Two of these hold a light plastic cover on the lid of a pool cleaner, 60,000 a year, and go in from outside by hand, because nobody can reach behind the lid. Each passes a 6.2 mm hole in the cover and then a 5.2 mm hole in the lid; from the cover's flat pad to the lid's underside is 5.2 mm. The load is only the sway of a floating cord, in chlorinated water and sun.

With no access from behind, the fastener has to lock itself, and a screw would need a boss in the lid. A split acetal plug does it in one push.

An 11 mm head, 2.4 mm high, covers the 6.2 mm hole. The shank is 5 mm thick and split by a slot about 2 mm wide. Its barbs are 6 mm across and sit 5.5 mm under the head, which leaves about 0.3 mm of play behind the lid.

To pass the 5.2 mm hole each half bends in by 0.44 mm, since the corners of its barb meet the hole first. Its tip, 4 mm further down, swings in by nearly 1 mm, which is all that the slot allows. As drawn the tips all but touch, and a slightly tight hole would press them together; before the mould is cut, the tip must be made 1 mm shorter, which leaves each half about 0.1 mm. Over a 5 mm leg some 1.6 mm thick, whose round outer face lies 1 mm from the neutral line, the strain is about 5 %, which acetal bears for a single fitting.

The barbs are only 2.4 mm wide. Full half-round ones would meet the hole beside the slot, where bending inward frees them little. A tapered tip finds the hole.

The part in build123d (millimetres):

```python
"""Saddle plug. z = 0 under the head."""

import math
from build123d import *

wall = 2.5
draft = 1.0
crown_z = 245.5
saddle_pad_z = 247.8
plug_barb_half = 1.3  # the barbs of a saddle plug are narrow enough to spring through the lid's hole


def tan(angle):
    return math.tan(math.radians(angle))


def oblong(x0, x1, y0, y1, z, radius=0):
    """A level rectangle with round corners."""
    wire = Wire.make_polygon([(x0, y0, z), (x1, y0, z), (x1, y1, z), (x0, y1, z)])
    return wire.fillet_2d(radius, wire.vertices()) if radius > 0 else wire


def slab(xs, ys, z0, z1, slope=draft, radius=0):
    """A rib, pad or pocket, full size at z0 and narrowing toward z1."""
    (x0, x1), (y0, y1), less = sorted(xs), sorted(ys), abs(z1 - z0) * tan(slope)
    return Solid.make_loft([oblong(x0, x1, y0, y1, z0, radius), oblong(x0 + less, x1 - less, y0 + less, y1 - less, z1, radius and radius - less)], ruled=True)


def turned(outline):
    """An outline (r, z), turned about z."""
    return Solid.revolve(Face(Wire.make_polygon([(r, 0, z) for r, z in outline])), 360, Axis.Z)


grip = saddle_pad_z - crown_z + wall + 0.7
with BuildPart() as plug:
    with BuildSketch(Plane.XZ) as section:
        Polygon((0, 2.4), (5.5, 2.4), (5.5, 0), (2.5, 0), (2.5, -grip - 2), (1.8, -grip - 4), (0, -grip - 4), align=None)
        fillet(section.vertices().group_by(Axis.X)[-1].sort_by(Axis.Y)[-1], 1.2)
    revolve(axis=Axis.Z)
    barb = turned([(0, -grip), (3, -grip), (3, -grip - 0.6), (2.5, -grip - 2), (0, -grip - 2)])
    add(barb & slab((-4, 4), (-plug_barb_half, plug_barb_half), 0, -grip - 4, 0))
    add(slab((-1, 1), (-4, 4), -grip - 5, -0.5), mode=Mode.SUBTRACT)

result = plug.part
```
